Each pallet carries two rows of three workpieces, and this part locates one row. We need 192 a year.

The workpieces are 69.5 x 49.5 mm with 6 mm corner radii, and 6.3 mm thick. They rest on the pallet's aluminium plate and must not be scratched. From the pallet's centre, they sit at 0 and 115 mm to each side lengthwise, and 72 mm across.

The plate has M5 threads at 185 mm to each side lengthwise and 78 mm across, for holding your part. Three more, in line with the workpieces and 107 mm across, take thumb screws with clamps, which sit on your part. A clamp is 70 x 22 mm. It reaches 16 mm from its screw over the workpiece, and is turned half round to free it. It must press on the workpiece, not on your part. Another fixture ends 24 mm from the centre line; the plate ends at 156 mm.

The workpieces rest on the plate, so this part only has to keep them in place sideways and support the clamps. A flat sheet with three windows does both. Acetal will not scratch the edges, and the laser cuts the outline and windows in one go, with no tooling.

The sheet is 6 mm thick. The workpieces then stand 0.3 mm proud, and the clamps bear on them first. Extruded acetal sheet is sold oversize, a nominal 6 mm often at 6.2 to 6.7 mm, and from 6.3 mm up the clamps would no longer press on the workpieces. So the sheet must be ordered planed to 6 ±0.1 mm, which leaves them 0.2 to 0.4 mm proud. Each window is 70 x 50 mm with 6 mm corners, which gives 0.25 mm play a side.

The sheet measures 400 x 100 mm and is centred 78 mm across, so it covers 28 to 128 mm. That leaves 4 mm to the neighbouring fixture. A clamp turned half round reaches out to 123 mm and still lies fully on the sheet. The windows sit 6 mm off the sheet's middle to make that room. Two 5.5 mm holes at the ends take the fixing screws, and three more let the thumb screws through to the plate.

The part in CadQuery (millimetres):

```python
"""Fixture nest. The origin is the middle of its underside, 78 mm across from the pallet's centre; Y points away from that centre."""

import cadquery as cq

SIDES = (-1, 1)
CLEARANCE = {4: 4.5, 5: 5.5, 6: 6.6, 8: 9}
NEST_LONG, NEST_WIDE, NEST_THICK, NEST_Y, NEST_SCREW = 400, 100, 6, 78, 185
POCKET = (70, 50)
POCKET_PITCH = 115
POCKET_Y = 72
CLAMP_Y = 107
CORNER_RADIUS = 6


def row(count, pitch, middle=0):
    return [middle + (k - (count - 1) / 2) * pitch for k in range(count)]


POCKETS = row(3, POCKET_PITCH)
CLAMPS, NEST_SCREWS = [(x, CLAMP_Y) for x in POCKETS], [(s * NEST_SCREW, NEST_Y) for s in SIDES]

NEST_WINDOWS = (
    cq.Sketch()
    .push([(x, POCKET_Y - NEST_Y) for x in POCKETS])
    .rect(*POCKET)
    .reset()
    .vertices()
    .fillet(CORNER_RADIUS)
)

result = (
    cq.Workplane("XY")
    .box(NEST_LONG, NEST_WIDE, NEST_THICK, centered=(True, True, False))
    .edges("|Z")
    .fillet(CORNER_RADIUS)
    .cut(cq.Workplane("XY").placeSketch(NEST_WINDOWS).extrude(NEST_THICK))
    .faces(">Z")
    .workplane(origin=(0, 0, 0))
    .pushPoints([(x, y - NEST_Y) for x, y in [*CLAMPS, *NEST_SCREWS]])
    .hole(CLEARANCE[5])
)
```
